Owners fetch our pool robot with a hook on a pole, and this is what the hook catches. It floats at the end of a 3 mm cord, and it also stores spare cord: 0.84 m, wound on by hand.

Datum: the cord's axis, with z = 0 where a separate PP flange closes the top of the winding space. The flange reaches 24 mm radius and has a round plug, 18.7 mm across and 2.4 long, that enters this part and is welded there. The cord comes down through the flange's middle and ends in a knot about 7 mm across, which must bear inside this part, so that the weld carries none of the pull.

The hook is bent from 6 mm rod. Lifting the robot full of water pulls with 120 N between hook and knot, and the hook may catch anywhere. Sun and chlorine all summer. We need 60,000 a year.

PP floats and welds to the PP flange, so I injection mould it in that, in a sun-stabilised grade, since plain PP turns brittle outdoors. A triangular frame, 8 mm high and hollow underneath, surrounds a spool core 22 mm across. The core gives 14 mm of winding height: up to four turns of 3 mm cord in a layer, and three layers hold the 0.84 m.

The knot bears under a web 2.5 mm thick inside the core, round a hole of about 4.5 mm. It shears 120 / (π × 4.5 × 2.5) = 3.4 MPa there, and the weld above carries none of the straight pull.

Three spokes join core and frame at the corners, each 4.4 mm wide but nearly 12 deep at the core. If the hook bears on the frame's inner edge at one corner and the pull stays square to the frame, that spoke sees 120 N × 18 mm, about 21 MPa, which is below PP's yield of some 30. The openings beside the spokes just pass the hook's 6 mm rod; how easily it catches, and a pull further out, are to be tested.

The model, in FreeCAD:

```python
"""Float handle. A floating triangle for the pole's hook, with a spool for spare cord; the knot bears on a web in the spool's core.
Here z = 0 is the frame's underside; the brief's z = 0, where the flange sits, is at z = 31."""

import math
import FreeCAD as App
import Part
from FreeCAD import Vector

THIN = 2.5  # the knot's web
DRAFT = 1
LOW_DRAFT = 0.7  # the spokes
HANDLE_R, HANDLE_EYE, HANDLE_CORNER, HANDLE_H = 55, 34, 16, 8
SPOOL_CORE = 22
SPOOL_Z = (15, 33)
SPOOL_SEAT_Z = 25.5
HANDLE_SPOKE = 4.4


def lean(height, draft=DRAFT):
    return abs(height) * math.tan(math.radians(draft))


def polar(radius, angle):
    return radius * math.cos(math.radians(angle)), radius * math.sin(math.radians(angle))


def oblong(w, h, r=0, x=0, y=0):
    return [(x + i * w / 2, y + j * h / 2, r) for i, j in ((1, 1), (-1, 1), (-1, -1), (1, -1))]


def level(z):
    return App.Placement(Vector(0, 0, z), App.Rotation())


def outline(corners, at, inset=0):
    """A wire through the corners, each rounded by its radius; inset moves every side inward."""
    points = [Vector(u, v, 0) for u, v, _ in corners]
    hand = math.copysign(1, sum(a.cross(b).z for a, b in zip(points, points[1:] + points[:1])))
    bends = []
    for k, (point, (_, _, radius)) in enumerate(zip(points, corners)):
        come, go = (point - points[k - 1]).normalize(), (points[(k + 1) % len(points)] - point).normalize()
        turn = math.atan2(come.cross(go).z, come.dot(go))
        across = come + go
        point = point + Vector(-across.y, across.x, 0) * (hand * inset / (1 + come.dot(go)))
        if radius:
            radius = max(radius - inset * hand * math.copysign(1, turn), 0.3)
            leg, bulge = radius * math.tan(abs(turn) / 2), radius * (1 / math.cos(turn / 2) - 1)
            bend = [point - come * leg, point + (go - come).normalize() * bulge, point + go * leg]
        else:
            bend = [point]
        bends.append([at.multVec(p) for p in bend])
    edges = []
    for bend, following in zip(bends, bends[1:] + bends[:1]):
        if len(bend) > 1:
            edges.append(Part.Arc(*bend).toShape())
        edges.append(Part.makeLine(bend[-1], following[0]))
    return Part.Wire(edges)


def drafted(corners, start, end, draft=DRAFT, inset=0):
    """The two sections of a prism that narrows by its draft from start to end."""
    return [outline(corners, level(start), inset), outline(corners, level(end), inset + lean(end - start, draft))]


def loft(sections):
    return Part.makeLoft(sections, True, True)


UPRIGHT = App.Rotation(Vector(1, 0, 0), 90)  # a profile's y becomes z


def slab(corners, half):
    """An upright profile extruded to both sides of its plane."""
    face = Part.Face(outline(corners, App.Placement(Vector(0, half, 0), UPRIGHT)))
    return face.extrude(Vector(0, -2 * half, 0))


def turned(corners):
    """A section (r, z) revolved about z."""
    face = Part.Face(outline(corners, App.Placement(Vector(0, 0, 0), UPRIGHT)))
    return face.revolve(Vector(0, 0, 0), Vector(0, 0, 1), 360)


def sharp(*points):
    return [(*p, 0) if len(p) == 2 else p for p in points]


def triangle(reach, corner, r):
    """Three flat corners, so far from the middle, one toward +y."""
    corners = []
    for angle in (0, 120, 240):
        for side in (1, -1):
            p = App.Rotation(Vector(0, 0, 1), angle).multVec(Vector(side * corner / 2, reach, 0))
            corners.append((p.x, p.y, r))
    return corners


HANDLE_OPENING = [(*polar(HANDLE_EYE, a), 5.5) for a in (90, 210, 330)]

plan, (low, top), r = triangle(HANDLE_R, HANDLE_CORNER, 3), SPOOL_Z, SPOOL_CORE / 2

groove = loft(drafted(plan, 0, HANDLE_H - 2.4, 8, 2))
groove = groove.cut(loft(drafted(HANDLE_OPENING, HANDLE_H, -1, DRAFT, -3.4)))

# it runs from the core, and on as a rib through the corner of the frame
spoke = slab(sharp((r - 2, low + 1.8), (15.9, low + 1.8), (HANDLE_EYE + 2, HANDLE_H - 0.4), (HANDLE_R - 1.9, HANDLE_H - 2), (HANDLE_R - 1.9, 0),
                   (HANDLE_EYE - 8, 0, 6), (r + 2, low - 10, 6), (r - 2, low - 9)), 3)
spoke = spoke.common(loft(drafted(oblong(2 * HANDLE_R, HANDLE_SPOKE), low + 2, -1, LOW_DRAFT)))

handle = loft([*drafted(plan, 0, 1.5), outline(plan, level(HANDLE_H - 1.2), 0.7), outline(plan, level(HANDLE_H), 2)])
handle = handle.cut(loft(drafted(HANDLE_OPENING, 0, HANDLE_H)))
handle = handle.cut(groove)

spool = turned(sharp((r - 2.6, low - 9), (r - 0.1, low - 9), (r + 0.2, low), (16, low), (15.9, low + 2), (r + 0.2, low + 2), (r, top - 2), (r - 1.9, top - 2),
                     (r - 1.95, SPOOL_SEAT_Z + THIN), (2.2, SPOOL_SEAT_Z + THIN), (2.3, SPOOL_SEAT_Z), (r - 2.9, SPOOL_SEAT_Z, 1.5)))
spool.rotate(Vector(0, 0, 0), Vector(0, 0, 1), 90)  # its seam lies inside a spoke

spokes = [spoke.rotated(Vector(0, 0, 0), Vector(0, 0, 1), angle) for angle in (90, 210, 330)]
handle = handle.multiFuse([spool, *spokes]).removeSplitter()

result = handle
Part.show(result)
```
